Fixed under a robot's cast aluminium turret, this part turns with it and pushes a loose buffer against an abutment at each end of the turret's travel.

Datum: the turret's axis and its flat underside.

- The buffer has a flat steel disc at each end, 42 mm across its flat. The disc's centre lies 29 mm below the underside, and the buffer's middle 138 mm from the axis.
- Each disc's face is 55 mm from the buffer's middle. Contact comes when the dog stands 30° round from that middle, and must be flat on either side.
- The dog also passes through grooves in the abutments, from radius 136.5 to 160.5 mm and down to 44.5 mm below the underside.
- Elsewhere the base runs 2 mm below the turret.
- The turret's floor is 36 mm thick here and can be machined.
- Load: 28 kN, either way.
- 300 a year.

The 28 kN must reach soft aluminium without shearing screws. The dog therefore has a flange, 14 mm thick and 24 mm wide with round ends, let into the turret flush with its underside. The flange's end bears on 24 × 14 mm, or 83 MPa if it takes the whole load. The two M8 screws keep the dog from tipping. The load points 30° outward, as the post's flanks lean, so the dog tips about the flange's outer edge. Along the load, that edge is only 33 mm from the screws' combined pull. With the load at the disc's centre, 36 mm below the flange's mid-thickness, the screws take about 28 × 36 / 33 = 31 kN together, and one of them about 19 kN. They must be class 12.9, as 8.8, with a proof load of 21 kN, leaves little in hand. Their heads are sunk, so they clear the base.

The post hangs 43 mm down, from radius 138 to 159 mm, which leaves 1.5 mm in the grooves on every side. Its flanks lean 30° each way, so that one lies flat on a disc at the moment of contact. The post is about 43 mm long at mid radius. The load is square to the flank, so 24 kN of it acts along the post's length and 14 kN outward. With both 29 mm below the root, bending at the corners is 24,000 × 29 / (21 × 43² / 6) + 14,000 × 29 / (43 × 21² / 6), or about 235 MPa.

Quenched and tempered 42CrMo4 carries that easily. The part is milled from flat bar in one piece, so no weld lies at the root, and blackened.

The model, in FreeCAD:

```python
"""Stop dog."""

import math
import FreeCAD as App
import Part
from FreeCAD import Vector

Z = Vector(0, 0, 1)
CLEARANCE = {3: 3.4, 4: 4.5, 5: 5.5, 6: 6.6, 8: 9, 10: 11, 16: 18}
COUNTERBORE = {3: 6, 4: 8, 5: 9.5, 6: 11, 8: 15, 10: 18}


def polar(r, angle):
    return Vector(r * math.cos(math.radians(angle)), r * math.sin(math.radians(angle)), 0)


def track(r, half, width, depth, middle=180):
    """A track round the z axis that runs by the angle half to either side of its middle."""
    start, end = middle - half, middle + half
    inner, outer = r - width / 2, r + width / 2
    edges = [
        Part.Arc(polar(outer, start), polar(outer, middle), polar(outer, end)).toShape(),
        Part.Arc(polar(outer, end), polar(r, end) + polar(width / 2, end + 90), polar(inner, end)).toShape(),
        Part.Arc(polar(inner, end), polar(inner, middle), polar(inner, start)).toShape(),
        Part.Arc(polar(inner, start), polar(r, start) + polar(width / 2, start - 90), polar(outer, start)).toShape(),
    ]
    return Part.Face(Part.Wire(edges)).extrude(Z * depth)


def sector(inner, outer, half, beyond, corner, depth):
    """Part of a ring round the z axis, to either side of -x. Each end is flat, and lies so far beyond the radius at the angle half."""
    base = Vector(0, 0, -depth)
    ring = Part.makeCylinder(outer, depth, base).cut(Part.makeCylinder(inner, depth, base))
    apex = Vector(beyond / math.sin(math.radians(half)), 0, -depth)
    points = [apex, *(apex - polar(4 * outer, hand * half) for hand in (-1, 1)), apex]
    wedge = Part.Face(Part.makePolygon(points)).extrude(Z * depth)
    post = ring.common(wedge)
    corners = [e for e in post.Edges
               if len(e.Vertexes) == 2 and abs(e.Vertexes[0].Z - e.Vertexes[1].Z) > depth / 2]
    return post.makeFillet(corner, corners)


BUFFER_L = 80
SHOE_T = 15
STOP_HALF = BUFFER_L / 2 + SHOE_T
DOG_ANGLE = 30
DOG_T = 14
DOG_INNER, DOG_OUTER, DOG_DEPTH = 138, 159, 43
DOG_R, DOG_W, DOG_HALF = (DOG_INNER + DOG_OUTER) / 2, 24, 16
BOLT_SIZE, BOLT_GRIP = 8, 5.5

flange = track(DOG_R, DOG_HALF, DOG_W, DOG_T)
post = sector(DOG_INNER, DOG_OUTER, DOG_ANGLE, -STOP_HALF, 2, DOG_DEPTH)
part = flange.fuse(post).removeSplitter()

# Screws go in from below, with their heads sunk in the flange
holes = []
for hand in (-1, 1):
    at = polar(DOG_R, 180 + hand * DOG_HALF)
    holes.append(Part.makeCylinder(COUNTERBORE[BOLT_SIZE] / 2, DOG_T - BOLT_GRIP, at))
    holes.append(Part.makeCylinder(CLEARANCE[BOLT_SIZE] / 2, DOG_T, at))

result = part.cut(holes).removeSplitter()
Part.show(result)
```
